A cleaning robot needs a tank for 30 L of water with detergent, 3,000 a year. Two filter cartridges, 70 mm across, hang about 220 mm deep in it and take 1.7 L. Measure x to the left from the centreline, y rearward, and height from the shelf on which it stands. It fits between walls at x ±206, a bulkhead at y -222 and a second tank at y 12, under a sloping plate 421 mm up at the front. A 20 mm hose runs down between the tanks at (0, 0). Leads up to 5 mm thick pass round the tank's two front corners, about 290 mm up. The top needs a 270 × 100 opening centred at (0, -95), with M6 fixings at (±150, -95) for its cover and (±55, -176) for a tray. An outlet strainer with a 20 mm thread goes through the floor at (-105, -105), and a 20 mm drain elbow in a rubber seal leaves the left side at y -48, 36 mm up. Water sloshes as the robot brakes.

Thirty litres plus the cartridges leave little to spare in this space, so the tank fills it: 406 × 226 × 418 mm, with 3 mm to each wall and 4 mm in front and behind. With 6 mm walls it holds about 32.4 L, or 30.7 with the cartridges in. That is close to the brim, and I would check it by filling.

A large, closed, hollow shape in HDPE suits rotational moulding, whose moulds are cheap enough for 3,000 a year. The mould parts at half height, where the tank is widest, and half a degree of draft runs both ways from there.

The long flat faces would bulge, so each has an upright bead, 20 mm deep once its root is rounded. The rear one also makes room for the hose between the tanks.

The edges are rounded with 12 mm, and the front corners with 70, which lets the leads past. The hatch, four 9 mm holes for M6 inserts, the strainer's 21 mm hole and the drain seal's 28 mm hole are cut after moulding.

The model, in CadQuery:

```python
"""Clean tank. Its z is measured from the floor, 410 below the shelf."""

import math
import cadquery as cq

SIDES = (1, -1)  # left, right
SHELF_Z = 410
TANK_HALF, TANK_WALL, TANK_EDGE, TANK_DRAFT, BEAD = 203, 6, 12, 0.5, (24, 29, 22, 16)  # the bead's half width and depth before rounding, and its radii, which leave it 20 deep
CLEAN_TANK = (-218, 8, 828, 70, 28)  # front, rear, top; front and rear corner radius
HATCH_Y = (-95, 83)
HATCH = (270, 100)
COVER_KNOB_X = 150
HATCH_R = 40
INSERT_D = 9
STRAINERS = [(-105, -105), (-52, 60)]
STRAINER_D = 20
SPILL_SCREWS = [(55, -176), (150, 32)]
DRAINS = [(-48, 446), (58, 407)]
DRAIN_SEAL_D = 28


def both(places):
    """Each place on the left, then its twin on the right."""
    return [(s * p[0], *p[1:]) for p in places for s in SIDES]


def rounded(points):
    """A closed outline from its corners (x, y, radius)."""
    places = [(x, y) for x, y, _ in points]
    sketch = cq.Sketch().polygon([*places, places[0]])
    for x, y, r in points:
        sketch = sketch.reset().vertices(cq.selectors.NearestToPointSelector((x, y, 0))).fillet(r)
    return sketch.reset()


def clean_form(inset):
    """Widest at half height, where its mould parts; an upright bead stiffens each long face."""
    front, rear, top, front_r, rear_r = CLEAN_TANK
    (half, depth, shoulder, root), middle = BEAD, (SHELF_Z + top) / 2
    slope = math.atan2(depth, half)
    side, near, far = TANK_HALF - inset, front + inset, rear - inset
    bead_x = half + inset * math.tan(slope / 2)
    bead_depth = depth + inset / math.cos(slope)
    waist = rounded([
        (side, near, front_r - inset),
        (side, far, rear_r - inset),
        (bead_x, far, shoulder - inset),
        (0, rear - bead_depth, root + inset),
        (-bead_x, far, shoulder - inset),
        (-side, far, rear_r - inset),
        (-side, near, front_r - inset),
        (-bead_x, near, shoulder - inset),
        (0, front + bead_depth, root + inset),
        (bead_x, near, shoulder - inset),
    ])
    upper, lower = [
        cq.Workplane("XY", origin=(0, 0, middle))
        .placeSketch(waist)
        .extrude(way * (top - middle - inset), taper=TANK_DRAFT)
        for way in SIDES
    ]
    return upper.union(lower).faces(">Z or <Z").edges().fillet(TANK_EDGE - inset)


def tank_inserts(k):
    """Those of the clean (0) or the recovery tank (1): two for its cover's knobs, two for the spill tray."""
    return both([(COVER_KNOB_X, HATCH_Y[k]), SPILL_SCREWS[k]])


k = 0
top = CLEAN_TANK[2]

hatch = (
    cq.Workplane("XY", origin=(0, HATCH_Y[k], top + 1))
    .rect(*HATCH)
    .extrude(-TANK_WALL - 2)
    .edges("|Z")
    .fillet(HATCH_R)
)
# for M6 inserts
inserts = (
    cq.Workplane("XY", origin=(0, 0, top))
    .pushPoints(tank_inserts(k))
    .circle(INSERT_D / 2)
    .extrude(-TANK_WALL - 1)
)
strainer = (
    cq.Workplane("XY", origin=(*STRAINERS[k], SHELF_Z))
    .circle((STRAINER_D + 1) / 2)
    .extrude(TANK_WALL + 1)
)
drain = (
    cq.Workplane("YZ", origin=(TANK_HALF, *DRAINS[k]))
    .circle(DRAIN_SEAL_D / 2)
    .extrude(-2 * TANK_WALL)
)

result = (
    clean_form(0)
    .cut(clean_form(TANK_WALL))
    .cut(hatch)
    .cut(inserts)
    .cut(strainer)
    .cut(drain)
)
```
